This shaft brings the bend drive from the elbow of a robot to its wrist. It turns inside one hollow shaft and round another. All stations are from the rear face of its bearing, positive toward the wrist.

1. Gear with a keyed 35 mm bore (low key, 8 × 5 mm), −29 to 0; ball bearing 35 × 62 × 9, 0 to 9. Both are fitted from the rear.
2. A seal 38 × 48 × 6 in the outer shaft runs on it at 11 to 17. The outer shaft's bore is 42 mm, up to 623.
3. The inner shaft is 20 mm thick. Its seal, 20 × 28 × 6, sits in this shaft's rear end.
4. At 700 to 718 it plugs into the wrist's involute socket, module 1.5 with 22 teeth and a pressure angle of 20°. It must slide there, for heat and for removing the wrist.
5. The shaft enters from the rear, through the outer seal.
6. Peak 41 N·m, 2,400 rpm; 1,500 a year.

Between a 20 mm shaft and a 42 mm bore there is room for a tube of 38 × 22 mm. Honed 42CrMo4 tube gives that bore ready-made, so only the ends are turned. Held at the bearing and the spline, 705 mm apart, it would whirl above 10,000 rpm, far above 2,400.

The spline is hobbed on this shaft, 36 mm over its tips and 18 mm long. The hob needs a neck of 28.9 mm to run out in. That is the weakest section, and 41 N·m makes only 13 MPa there.

At the rear a 28 mm counterbore, 6 mm deep, takes the inner seal. The key seat starts 3 mm ahead of its floor. If they overlapped, only 0.5 mm of wall would be left.

The seal track is induction-hardened and ground to 37.88 mm. Where the tube steps down to the spline, a 20° cone leads the outer seal's lip up as the shaft goes in.

The part in build123d (millimetres):

```python
"""Bend shaft, along z toward the wrist. The rear face of its bearing, the brief's datum, is at z = 257."""

import math
from dataclasses import dataclass
from build123d import *

X, Y, Z, ORIGIN = Vector(1, 0, 0), Vector(0, 1, 0), Vector(0, 0, 1), Vector(0, 0, 0)
LEAD_IN = 0.8
TUBE_KEY = (8, 5, 3)  # DIN 6885-3, low form
BEARINGS = {"6902": (15, 28, 7), "6905": (25, 42, 9), "6205": (25, 52, 15), "6907": (35, 55, 10), "16007": (35, 62, 9), "6910": (50, 72, 12), "6011": (55, 90, 18), "6913": (65, 90, 13), "22209": (45, 85, 23)}  # bore, outside, width
BACKLASH = 0.12
SPLINE_PLAY = 0.06
TIGHT = 0.02
SNUG = 0.01
TRACK = 0.12  # ground off a drawn bar or tube where a lip seal runs, once that is hardened
LIP_CONE = 20  # degrees of the lead-in where a seal's lip climbs a step
DRAW_GAP = 0.5


def across(way):
    """The two axes that lie square to an axis."""
    return (Y, Z) if abs(way.X) > 0.9 else (X, Z) if abs(way.Y) > 0.9 else (X, Y)


def polar(radius, angle, way=Z):
    u, v = across(way)
    return (u * math.cos(math.radians(angle)) + v * math.sin(math.radians(angle))) * radius


def spaced(count, start=0, without=()):
    return [start + 360 * k / count for k in range(count) if k not in without]


def rod(d, start, end):
    start, end = Vector(start), Vector(end)
    return Solid.make_cylinder(d / 2, (end - start).length, Plane(start, z_dir=end - start))


def corners(points):
    """A closed outline as (start, middle of the arc or None, end). A third number rounds a corner, or chamfers it if negative."""
    turns = []
    for before, here, after in zip([points[-1], *points], points, [*points[1:], points[0]]):
        p, size = Vector(*here[:2]), here[2] if len(here) > 2 else 0
        a, b = (Vector(*before[:2]) - p).normalized(), (Vector(*after[:2]) - p).normalized()
        half = math.radians(a.get_angle(b)) / 2
        leg = size / math.tan(half) if size > 0 else -size
        middle = p + (a + b).normalized() * (size / math.sin(half) - size) if size > 0 else None
        turns.append((p + a * leg, middle, p + b * leg))
    path = [part for turn, then in zip(turns, [*turns[1:], turns[0]]) for part in (turn, (turn[2], None, then[0]))]
    return [part for part in path if (part[0] - part[2]).length > 1e-6]


def outline(points, plane=Plane.XY):
    edges = [Edge.make_line(a, b) if m is None else Edge.make_three_point_arc(a, m, b) for a, m, b in corners(points)]
    face = Face(Wire(edges))
    return plane.location * (face if face.normal_at().Z > 0 else -face)


def both_sides(points):
    """An outline that is symmetric about its first axis, from one half."""
    return [*points, *((p[0], -p[1], *p[2:]) for p in reversed(points))]


def spin(profile, way=Z, at=ORIGIN, mode=Mode.ADD):
    """Revolves a profile of (radius, station) about an axis through a point."""
    radial = across(way)[0]
    revolve(outline(profile, Plane(at, x_dir=radial, z_dir=radial.cross(way))), Axis(at, way), mode=mode)


def slab(points, way, start, end, mode=Mode.ADD):
    """Extrudes an outline, given on the two axes across "way", between two stations."""
    u, v = across(way)
    extrude(outline(points, Plane(way * start, x_dir=u, z_dir=u.cross(v))), end - start, dir=way, mode=mode)


def sleeve(bore, outside, start, end, edge=0):
    """The profile of a plain ring."""
    return [(bore / 2, start, -edge), (outside / 2, start, -edge), (outside / 2, end, -edge), (bore / 2, end, -edge)]


def machine(*features):
    for feature in features:
        add(feature.solids(), mode=Mode.SUBTRACT)


def half_tooth(module, teeth, radius, play=BACKLASH):
    """Half the angle that an involute tooth of 20 degrees covers at a radius."""
    pitch_r, involute = module * teeth / 2, lambda a: math.tan(a) - a
    base_r = pitch_r * math.cos(math.radians(20))
    return (math.pi * module / 2 - play) / (2 * pitch_r) + involute(math.radians(20)) - involute(math.acos(min(base_r / radius, 1)))


def toothed(module, teeth, play=BACKLASH):
    """The outline of a spur gear, with a tooth on +x."""
    pitch_r = module * teeth / 2
    root, tip = pitch_r - 1.25 * module, pitch_r + module
    flank = [(r, math.degrees(half_tooth(module, teeth, r, play))) for r in (root, pitch_r - 0.6 * module, pitch_r, pitch_r + 0.5 * module, tip)]
    edges = []
    for a in spaced(teeth):
        rising, falling = [polar(r, a - h) for r, h in flank], [polar(r, a + h) for r, h in reversed(flank)]
        edges += [Edge.make_spline(rising), Edge.make_three_point_arc(rising[-1], polar(tip, a), falling[0]), Edge.make_spline(falling),
                  Edge.make_three_point_arc(falling[-1], polar(root, a + 180 / teeth), polar(root, a + 360 / teeth - flank[0][1]))]
    return Face(Wire(edges))


def key_in(shaft, key, start, end):
    """A round-ended parallel key in its seat on the +x side of a shaft."""
    width, height, depth = key
    return Solid.extrude(outline(both_sides([(start, width / 2, width / 2), (end, width / 2, width / 2)]), Plane((shaft / 2 - depth, 0, 0), x_dir=Z, z_dir=X)), X * height)


def key_seat(shaft, key, start, length):
    """A P9 seat."""
    return key_in(shaft, (key[0] - TIGHT, *key[1:]), start, start + length)


def cut_teeth(module, teeth, start, end, play=BACKLASH):
    gaps = Face(Wire.make_circle(module * (teeth / 2 + 2)), [toothed(module, teeth, play).outer_wire()])
    extrude(Pos(0, 0, start) * gaps, end - start, dir=Z, mode=Mode.SUBTRACT)


PLATE_X = (165, 200)
GEAR_PLANE = {"roll": (252, 274), "bend": (228, 248), "twist": (204, 224)}
BEND_BEARING = BEARINGS["16007"]
BEND_BEARING_IN = 5
BEND_BEARING_X = GEAR_PLANE["roll"][0] + BEND_BEARING_IN
TWIST_BEARING = BEARINGS["6905"]
TWIST_BEARING_X = PLATE_X[1] - TWIST_BEARING[2]
WHEEL_X = {"roll": GEAR_PLANE["roll"][0], "bend": GEAR_PLANE["bend"][0], "twist": TWIST_BEARING_X + DRAW_GAP}


@dataclass(frozen=True)
class Spline:
    """An involute slip spline between two stations: hobbed on the shaft, broached in the socket."""
    module: float
    teeth: int
    start: float
    end: float

    @property
    def tip(self): return self.module * (self.teeth + 2)

    @property
    def neck(self): return self.module * (self.teeth - 2.75)  # for the hob to run out in

    @property
    def bore(self): return self.module * (self.teeth - 1)

    @property
    def relief(self): return self.module * (self.teeth + 3)  # for the broach's chips

    @property
    def broach(self):
        flank = [(r, math.degrees(half_tooth(self.module, self.teeth, r, 0))) for r in (self.module * (self.teeth / 2 + h) for h in (-0.6, -0.25, 0.2, 0.7, 1.2))]
        return [tuple(polar(r, a + side * h))[:2] for a in spaced(self.teeth) for side in (-1, 1) for r, h in flank[::-side]]


@dataclass(frozen=True)
class Shaft:
    """A stepped shaft along z: (diameter, up to station) from "start" on, and its keys as (diameter, key, start, length)."""
    start: float
    steps: tuple
    keys: tuple
    bore: float = 0
    rear: tuple = ()  # counterbores from the start, as (diameter, up to station)
    front: tuple = ()  # and from the far end
    necks: tuple = ()  # grooves outside, as (diameter, from, to)
    reliefs: tuple = ()  # and inside
    spline: Spline = None
    socket: Spline = None
    holes: tuple = ()
    lead_in: tuple = None  # the step that ends in a cone for a seal's lip: its index, and the cone's small diameter

    @property
    def profile(self):
        def stepped(start, steps):
            stations = [start, *(end for _, end in steps)]
            return [(d / 2, z) for (d, _), a, b in zip(steps, stations, stations[1:]) for z in (a, b)]

        def inside(start, steps):
            chain = stepped(start, steps)
            return [(*chain[0], -0.5), *chain[1:], (self.bore / 2, steps[-1][1])] if steps else [(self.bore / 2, start)]

        outer = stepped(self.start, self.steps)
        if self.lead_in:
            k, small = self.lead_in
            (d, z), foot = self.steps[k], outer[2 * k + 2]
            cone = [(d / 2, z - (d - small) / 2 / math.tan(math.radians(LIP_CONE))), (small / 2, z)]
            outer[2 * k + 1:2 * k + 2] = [p for p in cone if p != foot]
        outer[0], outer[-1] = (*outer[0], -LEAD_IN), (*outer[-1], -LEAD_IN)
        return [*inside(self.start, self.rear)[::-1], *outer, *inside(self.steps[-1][1], self.front)]

    def part(self):
        with BuildPart() as shaft:
            spin(self.profile)
            for d, start, end in self.necks:
                spin(sleeve(d, 2 * d, start, end), mode=Mode.SUBTRACT)
            for d, start, end in self.reliefs:
                add(rod(d, Z * start, Z * end), mode=Mode.SUBTRACT)
            if self.spline:
                cut_teeth(self.spline.module, self.spline.teeth, self.spline.start, self.spline.end, SPLINE_PLAY)
            if self.socket:
                slab(self.socket.broach, Z, self.socket.start, self.socket.end, Mode.SUBTRACT)
            add([key_seat(*key) for key in self.keys], mode=Mode.SUBTRACT)
            machine(*self.holes)
        return shaft.part


BEND_SEAL = (38 - TRACK, 48, 6)
TWIST_SEAL = (20 - TRACK, 28, 6)
TRACK_L = 14
BEND_SPLINE = Spline(1.5, 22, 957, 975)
RUN_OUT = 12
ROLL_SHAFT_X = BEND_BEARING_X + BEND_BEARING[2] + 2
BEND_SHAFT = Shaft(WHEEL_X["bend"], ((35 + SNUG, ROLL_SHAFT_X - 2), (BEND_SEAL[0], ROLL_SHAFT_X - 2 + TRACK_L), (38, BEND_SPLINE.start - RUN_OUT - 4), (BEND_SPLINE.tip, BEND_SPLINE.end)),
                   ((35, TUBE_KEY, WHEEL_X["bend"] + 9, 18),), bore=22, rear=((TWIST_SEAL[1], WHEEL_X["bend"] + TWIST_SEAL[2]),),
                   necks=((BEND_SPLINE.neck, BEND_SPLINE.start - RUN_OUT - 4, BEND_SPLINE.start),), spline=BEND_SPLINE, lead_in=(2, BEND_SPLINE.tip))

result = BEND_SHAFT.part()
```
